Design the lowest lengthwise panel of a pressurised airship hull. It holds gas pressure and carries five ports; two are needed a year.

- Its seams stand 5° each side of the keel line. The neighbouring panels butt against it, under 50 mm tapes.
- Hull line, station aft of the nose / radius in mm: 0/400, 1,285/2,467, 5,156/4,777, 11,972/6,681, 14,687/7,121, 22,753/7,983, 28,387/8,125, 36,016/7,846, 49,897/5,908, 58,910/3,462, 61,580/2,464, 64,015/1,166, 64,800/454. It is straight at every port.
- A flat nose cap seals onto the front end, from radius 350 to 400. At the tail a domed bulkhead, taped to the inside at 63,800, closes the gas space; the end behind it holds no pressure.
- Port rings, 300 mm clear and 380 mm outside, sit at 12,230, 14,430, 28,630, 29,760 and 59,160. Each has eight M4 threads on a 340 mm circle, the first 22.5° off the keel line.
- A bonded patch, 1,780 × 1,120 mm, at 13,315 hangs 310 kg from it.
- Pressure reaches 3.4 kPa, at -60 °C and in strong sun. Weight is critical.

Pressure sets the skin. At the widest place it carries 3,400 Pa × 8.125 m = 28 N per mm, which is 138 MPa in 0.2 mm metallised fabric of 100 g/m². That is the working stress, with no reserve. Seamed samples must hold four times as much, 110 N per mm or 552 MPa, as is usual for airship envelopes.

The panel is cut flat from the roll, about 68.3 m long and 1,422 mm at its widest. It is drawn straight across, as it comes off the table. Gas rounds it, by 31 mm over its width at the widest place, but each stiff port ring holds its own place flat, and the hull line is straight there lengthwise too. The side edges have no seam allowance, because the tapes join butted edges.

At the nose the last 50 mm turn inward round a 20 mm radius. That gives the cap a flat land to seal on, and the joint is not peeled by the hull's slope.

Each port is a 300 mm hole with eight 4.5 mm screw holes. The bonded ring carries the skin's pull round the opening. The hung patch adds only 3,041 N ÷ 5.8 m = 0.5 N per mm round its edge.

CAD program (build123d, mm):

```python
"""Keel gore, drawn upside down: x runs aft from the nose, and +z points out of the hull, which is down on the ship."""

from collections import namedtuple
from math import asin, cos, degrees, radians, sin, tan
from build123d import *

NOSE_R, NOSE_SLOPE = 400, 81
HULL = [(7, 2600, 19), (10, 4100, 22.4), (10, 14700, 17.6), (10, 31700, 12.8), (2750, 75000, 6.2), (10, 104000, 3.1), (500, 51000, 0.7), (500, 18000, 1.4),
        (3300, 62000, 2.1), (10, 110000, 7.3), (10, 79000, 4.8), (500, 31000, 4.1), (2850, 10500, 15.1), (40, 4400, 10.8), (40, 1500, 5.5), (10, 0, 0)]
GORES = 36
GORE_ANGLE = 360 / GORES
SKIN = 0.2
END_LAP, END_LAP_R = 50, 20  # the front end is turned in, and the nose cap is sealed on it
AIR_VALVES_X, BLOWERS_X = {"fore": 12230, "middle": 28630, "aft": 59160}, {"fore": 14430, "main": 29760}
PORT_D = 300
PORT_PCD = 340
PORT_SCREWS = 8
FILL_D = 50
CONNECTOR = 16
GLAND = 20
THREADS = {3: (0.5, 2.5, 3.4, 5.5, 2.5), 4: (0.7, 3.3, 4.5, 7, 3), 5: (0.8, 4.2, 5.5, 8.5, 4), 6: (1, 5, 6.6, 10, 5), 8: (1.25, 6.8, 9, 13, 6), 12: (1.75, 10.2, 13.5, 18, 10),
           CONNECTOR: (1.5, 14.5), GLAND: (1.5, 18.5)}
DOWN = (Align.CENTER, Align.CENTER, Align.MAX)


def circle_of(diameter, count, start=0):
    return [(diameter / 2 * cos(radians(start + 360 * k / count)), diameter / 2 * sin(radians(start + 360 * k / count))) for k in range(count)]


def clear(thread):
    return THREADS[thread][2]


def holes(plane, spots, diameter, depth):
    with Locations(plane), Locations(*spots):
        Cylinder(diameter / 2, depth, align=DOWN, mode=Mode.SUBTRACT)


Leg = namedtuple("Leg", "x r slope size turn")  # a straight of that length, or an arc of that radius


def along(leg, part, lift=0):
    """Station, radius and slope at a part of a leg, lifted off the skin."""
    slope = leg.slope - leg.turn * part
    if leg.turn:
        x, r = leg.x + leg.size * (sin(leg.slope) - sin(slope)), leg.r + leg.size * (cos(slope) - cos(leg.slope))
    else:
        x, r = leg.x + leg.size * part * cos(slope), leg.r + leg.size * part * sin(slope)
    return x - lift * sin(slope), r + lift * cos(slope), slope


def chain(start, rows):
    legs = []
    for straight, radius, turn in rows:
        legs.append(Leg(*start, straight, 0))
        if radius:
            legs.append(Leg(*along(legs[-1], 1), radius, radians(turn)))
        start = along(legs[-1], 1)
    return legs


MERIDIAN = chain((0, NOSE_R - END_LAP, radians(90)), [(END_LAP, END_LAP_R, 90 - NOSE_SLOPE), *HULL])
STERN_X, STERN_R, STERN_SLOPE = along(MERIDIAN[-1], 1)


def part_at(leg, x):
    if x <= leg.x or x >= along(leg, 1)[0]:
        return float(x > leg.x)
    return (leg.slope - asin(sin(leg.slope) - (x - leg.x) / leg.size)) / leg.turn if leg.turn else (x - leg.x) / (leg.size * cos(leg.slope))


def station(x, legs=MERIDIAN, lift=0):
    """Radius and slope of the lifted line where it passes a station."""
    lifted = [Leg(*along(leg, 0, lift), leg.size + lift * bool(leg.turn), leg.turn) for leg in legs]
    leg = [leg for leg in lifted if leg.x <= x][-1]
    return along(leg, part_at(leg, x))[1:]


def on_hull(x, angle=0, lift=0):
    """A place on the skin: x aft, z outward."""
    r, slope = station(x)
    return Rot(angle, 0, 0) * Pos(x, 0, r) * Rot(0, -degrees(slope), 0) * Pos(0, 0, lift)


def run_of(legs, lift, start, end):
    """The lifted line between two stations, as edges."""
    edges = []
    for leg in legs:
        a, b = (0, 1) if start is None else (part_at(leg, start), part_at(leg, end or 1e6))
        if b > a:
            points = [(*along(leg, part, lift)[:2], 0) for part in (a, (a + b) / 2, b)]
            edges.append(Edge.make_three_point_arc(*points) if leg.turn else Edge.make_line(*points[::2]))
    return edges


def band(legs, lift, thickness, start=None, end=None):
    """Lengthwise section of something that lies on a line."""
    inner, outer = run_of(legs, lift, start, end), run_of(legs, lift + thickness, start, end)
    with BuildSketch(Plane.XZ) as section:
        with BuildLine():
            add(inner + outer)
            Line(inner[0] @ 0, outer[0] @ 0)
            Line(inner[-1] @ 1, outer[-1] @ 1)
        make_face()
    return section.sketch


def sector(angle, margin=0):
    """Cross section of the room between two seams."""
    half, far = radians(angle / 2), 9000
    with BuildSketch(Plane.YZ.offset(-100)) as wedge:
        Polygon((0, margin / tan(half)), (far * tan(half) - margin, far), (margin - far * tan(half), far), align=None)
    return wedge.sketch


PORT_SPOTS = circle_of(PORT_PCD, PORT_SCREWS, 180 / PORT_SCREWS)
ports = [*AIR_VALVES_X.values(), *BLOWERS_X.values()]
fill = None

with BuildPart() as gore:
    extrude(band(MERIDIAN, -SKIN, SKIN), amount=1000, both=True)
    extrude(sector(GORE_ANGLE), amount=STERN_X + 200, mode=Mode.INTERSECT)
    for x in ports:
        holes(on_hull(x, lift=1), [(0, 0)], PORT_D, 2)
        holes(on_hull(x, lift=1), PORT_SPOTS, clear(4), 2)
    if fill:
        holes(on_hull(fill, lift=1), [(0, 0)], FILL_D, 2)

result = gore.part
```
